Closure of a culture vial that is fed and drained for weeks. Datum: the vial's mouth.
- Neck 24-400: 23.7 mm over the thread, 21.5 mm at its root, 3.175 mm pitch, 17.5 mm bore.
- A silicone ring, 22.8 mm across and 0.8 mm thick, seals on the mouth and must stay in when the cap comes off.
- Four entries for 1.65 mm steel tubes: waste, feed and two spares. Hoses push over 5 mm ends outside. Needles 100 mm long may be used and mustn't collide.
- The waste tube ends 45 mm below the mouth, the feed tube in the neck.
- A 3.5 mm sampling tube goes in with the cap on; the vial is vented.
- A tube's rim, 32 mm across, lies 9 mm below the mouth.
- Warm, wet air to 42 °C; tightened by hand.
- 600 a year.

Four inclined tubes, a thread and an undercut in one piece would need a costly mould. At 600 a year I print it in PA12, with every bore open so that the powder blows out.

The body is 28.5 mm across and 13 mm high, and ends 1 mm above the rim below. Its thread has 0.25 mm of play. The seal snaps into a groove and is squeezed from 0.8 to 0.65 mm.

The stems are 5 mm outside, for the hoses, and 32, 23, 13 and 8 mm long, so that fingers reach each one. They lean 10 to 35°. The 23 mm stem is skewed by 4°, so that 100 mm needles in it and in the 32 mm waste stem pass 0.7 mm apart. Only these two stems take long needles pushed right in: from the 13 mm feed stem, skewed by 5°, one would hit the waste tube about 27 mm below the mouth, and from the 8 mm stem it would hit the neck. So the feed tube must end in the neck, and a tube in the 8 mm stem may reach at most 20 mm in from the stem's tip. In the 4.5 mm roof the bore narrows from 2.2 to 2 mm, which guides the steel tube and leaves room for epoxy. A 4 mm port serves sampling and venting.

The weak spot is the 32 mm stem: at 48 MPa and 11.8 mm³ it snaps at about 48 x 11.8 / 32 = 18 N at its tip.

The part in CadQuery (millimetres):

```python
"""Cap. z points up from its foot, which lies 7.85 mm below the vial's mouth; VIAL_H, THREAD_Z and CAP_Z are heights above the vial's foot."""

import cadquery as cq

VIAL_H = 95
NECK_T = 23.7
NECK_E = 21.5
THREAD_PITCH, THREAD_ROOT, THREAD_CREST, THREAD_TURNS, THREAD_Z = 3.175, 1.9, 0.9, 1.5, 88.5
CAP_D, CAP_H, CAP_EDGE = 28.5, 13, 0.5
CAP_ROOF, CAP_PLAY, SEAL_T, SEAL_GAP, SEAL_CATCH, SEAL_PLAY = 4.5, 0.25, 0.8, 0.65, 0.4, 0.2
CAP_Z = VIAL_H + SEAL_GAP + CAP_ROOF - CAP_H
PORT_D, PORT_R = 4, 5.5
STEM_D, STEM_BORE, STEM_R = 5, 2.2, 6.5
STEMS = {"waste": (STEM_R, -3, 15, 0, 32), "spare": (STEM_R, 195, 10, 4, 23), "feed": (STEM_R, 70, 10, 5, 13), "middle": (0, 140, 35, 0, 8)}
NEEDLE_SEAT = 2  # room for epoxy, which seals the straw in


def thread(z, turns, play=0):
    """The 24-400 thread, rising from the angle 0 at height z; play widens it to the cap's groove."""
    flank = (THREAD_ROOT - THREAD_CREST) / (NECK_T - NECK_E)
    r0, r1 = NECK_E / 2 - 0.2, NECK_T / 2 + play
    h0, h1 = THREAD_ROOT / 2 + 0.2 * flank + play, THREAD_CREST / 2 + play * (1 - flank)
    helix = cq.Wire.makeHelix(THREAD_PITCH, turns * THREAD_PITCH, NECK_E / 2, cq.Vector(0, 0, z))
    return (
        cq.Workplane("XZ")
        .polyline([(r0, z - h0), (r1, z - h1), (r1, z + h1), (r0, z + h0)])
        .close()
        .sweep(helix, isFrenet=True)
    )


def stem(name):
    """The place where that stem leaves the cap's top, with z along its bore."""
    r, bearing, lean, skew, _ = STEMS[name]
    return cq.Plane(
        cq.Location((0, 0, 0), (0, 0, 1), bearing)
        * cq.Location((r, 0, CAP_H), (1, 0, 0), skew)
        * cq.Location((0, 0, 0), (0, 1, 0), lean)
    )


bore_r, depth = NECK_E / 2 + CAP_PLAY, CAP_H - CAP_ROOF
groove_z = THREAD_Z - CAP_Z + CAP_PLAY - 0.02  # screwed tight, the lower flank bears
cap = (
    cq.Workplane("XY")
    .circle(CAP_D / 2)
    .extrude(CAP_H)
    .edges("%CIRCLE")
    .fillet(CAP_EDGE)
    .cut(cq.Workplane("XY").circle(bore_r).extrude(depth))
    .cut(thread(groove_z - THREAD_PITCH, 1, CAP_PLAY))
    .cut(thread(groove_z, THREAD_TURNS + 0.1, CAP_PLAY))
)

# groove that keeps the seal in
cap = cap.cut(
    cq.Workplane("XY", origin=(0, 0, depth))
    .circle(bore_r + SEAL_CATCH + SEAL_PLAY)
    .extrude(-(SEAL_T + SEAL_PLAY))
)

for name, (*_, length) in STEMS.items():
    cap = cap.union(
        cq.Workplane(stem(name))
        .workplane(offset=-STEM_D / 2)
        .circle(STEM_D / 2)
        .extrude(length + STEM_D / 2)
    )
for name, (*_, length) in STEMS.items():
    cap = cap.cut(cq.Workplane(stem(name)).circle(STEM_BORE / 2).extrude(length))
    cap = cap.cut(cq.Workplane(stem(name)).circle(NEEDLE_SEAT / 2).extrude(-(CAP_ROOF + 2)))

# sampling port and vent
cap = cap.cut(cq.Workplane("XY", origin=(0, -PORT_R, CAP_H)).circle(PORT_D / 2).extrude(-CAP_ROOF))

result = cap
```
